Front end of a laser boom: it closes the housing and carries a swivelling head of 4 kg, whose middle is 148 mm ahead. 200 a year.

Positions as (x, z) from the middle of the housing's lower edge:
- Housing 122 mm wide, 148 mm high, upper corners 24 mm radius. Along its lower edge a foot, 5 mm high, stands out 13 mm on each side. M4 threads at (±52, 10), (±52, 49), (±34, 141).
- Beam axis (0, 103). The head's 40 mm spigot passes through, guided by a 70 mm collar on the front. The collar's M5 screws: (-26, 94), (-9, 77), (12, 78).
- Just behind the plate the spigot carries a 6 mm radial pin, pointing down when the head is plumb. Stop it at 90 degrees each way.
- M8 cable glands (-46, 127), (-48, 104); M10x1 gas fitting (-2, 29); potentiometer with M7 bush (30, 68); screen hinge, M4, (±22, 141).
- In plain view; no glare.

Everything on the boom's face is fixed to this plate, and the head's weight puts 4 x 9.81 x 0.148 = 5.8 N·m on it. A 10 mm plate of 6061, milled and black anodised, carries that easily and gives the threads enough depth.

The outline stands 1 mm proud of the housing at top and sides, which hides small mismatches. Only the feet reach past it, by 12 mm. Six counterbores, 4 mm deep, sink the M4 heads flush.

The spigot's bore is 40.4 mm. The collar does the guiding, so the plate must not touch.

Two 5.97 mm holes take pressed 6 mm stop pins at x ±26, 6 mm above the beam axis. A level spigot pin has its own axis at beam height, so two 6 mm pins touch exactly at 90 degrees.

The other holes are bored and tapped where their fittings sit. One set-up for bore and pin holes keeps the stops true to the bore. The head turns about the collar's axis, though, and 5.5 mm holes on M5 screws let the collar shift 0.25 mm, more than the 0.2 mm round the spigot. So centre it with a plug stepped to 40 and 40.4 mm, put in from behind, while its screws are tightened.

The model, in build123d:

```python
"""Nose plate."""

import itertools
from build123d import *

UP = (0, 0, 1)
RIGHT = (1, 0, 0)
BACK = (0, 1, 0)
FRONT = (0, -1, 0)


def both(v, about=0):
    return (about - v, about + v)


def grid(x, y, z):
    """All points with these coordinates; each may be one number or several."""
    return list(itertools.product(*(v if isinstance(v, (tuple, list)) else (v,) for v in (x, y, z))))


CLEAR = {3: 3.4, 4: 4.5, 5: 5.5, 6: 6.6, 8: 9, 10: 11, 12: 13.5}
CBORE = {3: 6.5, 4: 8, 5: 10, 6: 11, 8: 15}
LEAD_IN = 0.5
BOOM_W = 122
BOOM_H = 148
BOOM_R = 24
END_PLATE_T = 10
BEAM = 103
BED_PORTS, HOOD_PORTS = (both(52), (10, 49)), (both(34), 141)
GAS_PORT = (-2, 29)
KNOB = (30, 68)
HEAD_LEAD, SCREEN_LEAD = (-46, 127), (-48, 104)
HINGE_SCREWS = (both(22), 141)
SPIGOT_D = 40
STOP_PIN = 6
STOP_PIN_HOLE = 5.97
STOP_PIN_X = 26
COLLAR_SCREWS = ((-26, -9), (-9, -26), (12, -25))
IN_FACE = (Align.CENTER, Align.CENTER, Align.MAX)


def facing(points, way):
    """A place at each point, with its z along way."""
    return [Location(Plane(p, BACK if abs(way[0]) > 0.9 else UP if abs(way[0]) > 0.1 else RIGHT, way)) for p in points]


def holes(points, way, d, depth):
    """Holes into a face that looks along way."""
    with Locations(*facing(points, way)):
        Cylinder(d / 2, depth, align=IN_FACE, mode=Mode.SUBTRACT)


def counterbored(points, way, m, depth, sink=None):
    holes(points, way, CLEAR[m], depth)
    holes(points, way, CBORE[m], sink or m + 0.5)


def seat(points, way, d, depth):
    """A bore with a lead-in."""
    holes(points, way, d, depth)
    with Locations(*facing(points, way)):
        Cone(d / 2, d / 2 + LEAD_IN, LEAD_IN, align=IN_FACE, mode=Mode.SUBTRACT)


def end_plate_screws(y):
    return [*grid(BED_PORTS[0], y, BED_PORTS[1]), *grid(HOOD_PORTS[0], y, HOOD_PORTS[1])]


def end_plate():
    """From y = 0, the housing's front end, forward to y = -10; a millimetre proud of the housing at top and sides."""
    with BuildSketch(Plane.XZ) as outline:
        RectangleRounded(BOOM_W + 2, 2 * BOOM_H + 2, BOOM_R + 1)
        Rectangle(2 * BOOM_W, 2 * BOOM_H, align=(Align.CENTER, Align.MAX), mode=Mode.SUBTRACT)
    extrude(outline.sketch, END_PLATE_T, dir=FRONT)
    counterbored(end_plate_screws(-END_PLATE_T), FRONT, 4, END_PLATE_T, 4)


with BuildPart() as part:
    end_plate()
    seat(grid(0, -END_PLATE_T, BEAM), FRONT, SPIGOT_D + 0.4, END_PLATE_T)
    holes([(x, 0, BEAM + z) for x, z in COLLAR_SCREWS], BACK, 5, END_PLATE_T)
    holes(grid(both(STOP_PIN_X), 0, BEAM + STOP_PIN), BACK, STOP_PIN_HOLE, END_PLATE_T)
    holes([(x, 0, z) for x, z in (HEAD_LEAD, SCREEN_LEAD)], BACK, 8, END_PLATE_T)  # glands
    holes(grid(GAS_PORT[0], 0, GAS_PORT[1]), BACK, 10, END_PLATE_T)  # M10 x 1
    holes(grid(KNOB[0], 0, KNOB[1]), BACK, 7.2, END_PLATE_T)
    holes(grid(HINGE_SCREWS[0], 0, HINGE_SCREWS[1]), BACK, 4, END_PLATE_T)

result = part.part
```
